A line has to carry vent gas from the needle valve in an oven's control bay to the rear of its hot vessel.

Coordinates in mm: x from the cabinet's left side, y back from its front face, z up from the bench.
- Both ends enter compression fittings for 12 mm tube, 15 deep, which open to the rear. The line ends at (102.8, 46, 217.7) in the valve's elbow, and at (333, 478, 266) in the vessel's union.
- Between them stands a partition at x 135. Its rear edge, at y 536, has a notch 20 high, centred on z 224 and reaching forward to y 516.
- The rear covers' lips begin at y 539.
- The line is fitted from behind, after the vessel.
- The vessel's union moves back by about 3 mm at each bake.
- Inside: vacuum below 100 Pa, solvent vapours. The valve's 4 mm seat alone should meter the gas.
- Quantity: 300 a year.

Both fittings face the rear, so the line is a U: 483 mm back from the valve, 235 mm across and 51 mm forward to the union, measured to the corners. Its legs are parallel, so it slides into both fittings in one push from behind.

The crossing's centre lies at y 529. The tube then fills y 523 to 535, inside the partition's notch and 4 mm clear of the covers' lips. It climbs by 12° from the valve's height to the union's.

One length of 12 × 1 tube, bent twice, has no joint between the fittings that could leak. The bends have a centre-line radius of 24 mm. That leaves 27 mm of straight tube at the short end, 15 of them in the union. The 10 mm bore has six times the area of the 4 mm seat, so the valve does the metering.

316L withstands the vapours, and is annealed for bending. The long leg and the crossing flex as the union moves; heat cycles and a leak test must prove the joints.

CAD program (build123d, mm):

```python
"""Vent loop, drawn flat. Its origin is where the centre lines of the long leg and the crossing meet, at (102.8, 529, 217.7) in the cabinet;
x runs along the crossing to the union's side, which is 12 degrees above level in the cabinet, and y runs back."""

from math import cos, dist, radians, sin
from build123d import *

SOCKET, UNION_L = 15, 46  # how deep a tube sits in its fitting
HEIGHT = 665
FOOT_H = 30
SHEET = 1
FLOOR = FOOT_H
MID_Z = FLOOR + HEIGHT / 2
COLUMN_X = 69
GAUGE_Z = 587
VACUUM_Z = 345
VENT_Z = 266
GAUGE_THREAD = (-48, -36)
CONNECTOR_L = 34
CHAMBER_X = 493
CHAMBER_D = 368
WALL = 3
VESSEL_END = CHAMBER_D + WALL
INSULATION = 76
SLAB_END = VESSEL_END + INSULATION
PUMP_STUB = (60, 50)
VENT_STUB, GAUGE_STUB = (-160, VENT_Z - MID_Z), (-160, 120)
LINE_D = 12
TUBE_WALL = 1
TUBE_R = 24
CROWN_Y = 529
UNION_Y = SLAB_END  # the union begins where the vessel's insulation ends
VALVE_L = 62
FLOW_Z = -24
VALVE_SLANT = 55  # the valves' left ends are raised, so that their elbows have room in the bay
SLANT_X, SLANT_Z = cos(radians(VALVE_SLANT)), -sin(radians(VALVE_SLANT))
DOWEL_X = -14
ELBOW_X = 28
ELBOW_LEG = 36
LINE_X = VALVE_L / 2 + ELBOW_X
LINE_Y = SHEET - FLOW_Z + ELBOW_LEG - SOCKET  # where the tubes end in the valves' elbows
PORTS, LOOP_STARTS, VALVE_DOWELS = ([(COLUMN_X + along * SLANT_X, z + along * SLANT_Z) for z in (VACUUM_Z, VENT_Z)] for along in (-LINE_X, LINE_X, DOWEL_X))
CUT = Mode.SUBTRACT
ORIGIN = ((0, 0),)


def discs(d, places=ORIGIN, bore=0):
    with BuildSketch() as s:
        with Locations(*places):
            Circle(d / 2)
            if bore:
                Circle(bore / 2, mode=CUT)
    return s.sketch


LOOPS = {  # each runs back from the control bay, across behind the insulation, and forward to its stub
    name: (start, (CHAMBER_X + stub[0], MID_Z + stub[1]))
    for name, start, stub in (
        ("pump", LOOP_STARTS[0], PUMP_STUB),
        ("vent", LOOP_STARTS[1], VENT_STUB),
        ("gauge", (COLUMN_X, GAUGE_Z), GAUGE_STUB),
    )
}


def loop_legs(name):
    """From the control bay back to the crown, across, and forward to the union."""
    start = CONNECTOR_L - GAUGE_THREAD[1] - SOCKET if name == "gauge" else LINE_Y
    return CROWN_Y - start, dist(*LOOPS[name]), CROWN_Y - (UNION_Y + UNION_L - SOCKET)


name = "vent"
d = LINE_D

near, across, far = loop_legs(name)
with BuildPart() as p:
    with BuildLine() as path:
        FilletPolyline((0, -near), (0, 0), (across, 0), (across, -far), radius=TUBE_R)
    sweep(Pos(0, -near) * (Plane.XZ * discs(d, bore=d - 2 * TUBE_WALL)), path.wire())

result = p.part
```
